A captive M3 screw pulls a tray down toward a shelf in a toy's cabin. This part stands between the two, takes the clamp and guides the screw. Heights are from the shelf's top, on the screw's axis.

- Tray's underside: 12.5 up.
- Runners on both sides: inner faces 5 mm from the axis, 3 thick, each with a notch 4.3 wide and 4.15 deep in its top edge, which ends at the tray.
- Screw: comes from below, with a 2.2 mm neck. Hand-tight it pulls about 330 N.
- Retaining clip on the neck: 6 mm across, 0.6 thick, underside 5.7 up. It is fitted from behind once the screw is in, and must stay put as the screw slides.
- Spring round the screw: 4.2 mm outside. It comes up through a 4.8 mm hole in the shelf and needs a seat 4.5 up.
- Five a year.

A stepped bore crossed by a side slot is awkward to machine in so small a block, but comes free in sintered PA12. The block is 9.7 mm wide, to drop between the runners, 9 mm long and 12.5 mm high, so the tray lands on it and not on air.

From below, a 4.8 mm bore runs 4.5 mm up to the spring's seat. Above it the hole narrows to 3.4 mm and guides the M3 thread. The clip's slot is 6.6 mm wide and 0.9 mm high, open at the back only. Its floor and roof hold the clip while the neck slides through.

That slot leaves the weakest section, about 40 mm². At 330 N it carries 8 MPa, well within nylon's reach. Two 4 x 4 mm ears at the top lie in the runners' notches. They place the post along the runners and give the glue a hold.

The model, in CadQuery:

```python
"""Tray post. Takes the clamp of the tray's screw from shelf to tray, guides the screw, and houses its spring and clip; its ears lie in the runners.

The screw's axis is z, the shelf's top lies at z = 51.5, and the back is toward +y.
"""

import cadquery as cq

SHEET = 3
PRINT_FIT = 0.15  # a side, where a printed piece mates
SLIDE = 0.3  # the clip's play in its slot: on each side, and in all over its thickness
LEAD_IN = 0.5
M3_CLEAR = 3.4
SHELF_Z = 48.5
SHELF_TOP = SHELF_Z + SHEET
RUNNER_X = 6.5
SHELF_TAIL_W = 2 * RUNNER_X + SHEET
TRAY_Z = 64
POST_L, POST_EAR = 9, 4
SPRING_BORE, SPRING_SEAT_Z, LOCK_CLIP_Z = 4.8, 56, 57.2  # in the post
CLIP_D = 6
CLIP_T = 0.6

clip_slot = (
    cq.Workplane("XY", origin=(0, POST_L / 2, LOCK_CLIP_Z))
    .slot2D(POST_L + CLIP_D + 2 * SLIDE, CLIP_D + 2 * SLIDE, 90)
    .extrude(CLIP_T + SLIDE)
)

post = (
    cq.Workplane("XY", origin=(0, 0, TRAY_Z))
    .rect(2 * (RUNNER_X - PRINT_FIT) - SHEET, POST_L)
    .extrude(SHELF_TOP - TRAY_Z)
    .faces("<Z")
    .edges()
    .chamfer(LEAD_IN)
    .faces(">Z")
    .workplane()
    .rect(SHELF_TAIL_W, POST_EAR)
    .extrude(-POST_EAR)
    .faces("<Z")
    .workplane()
    .cboreHole(M3_CLEAR, SPRING_BORE, SPRING_SEAT_Z - SHELF_TOP)
    .cut(clip_slot)
)

result = post
```
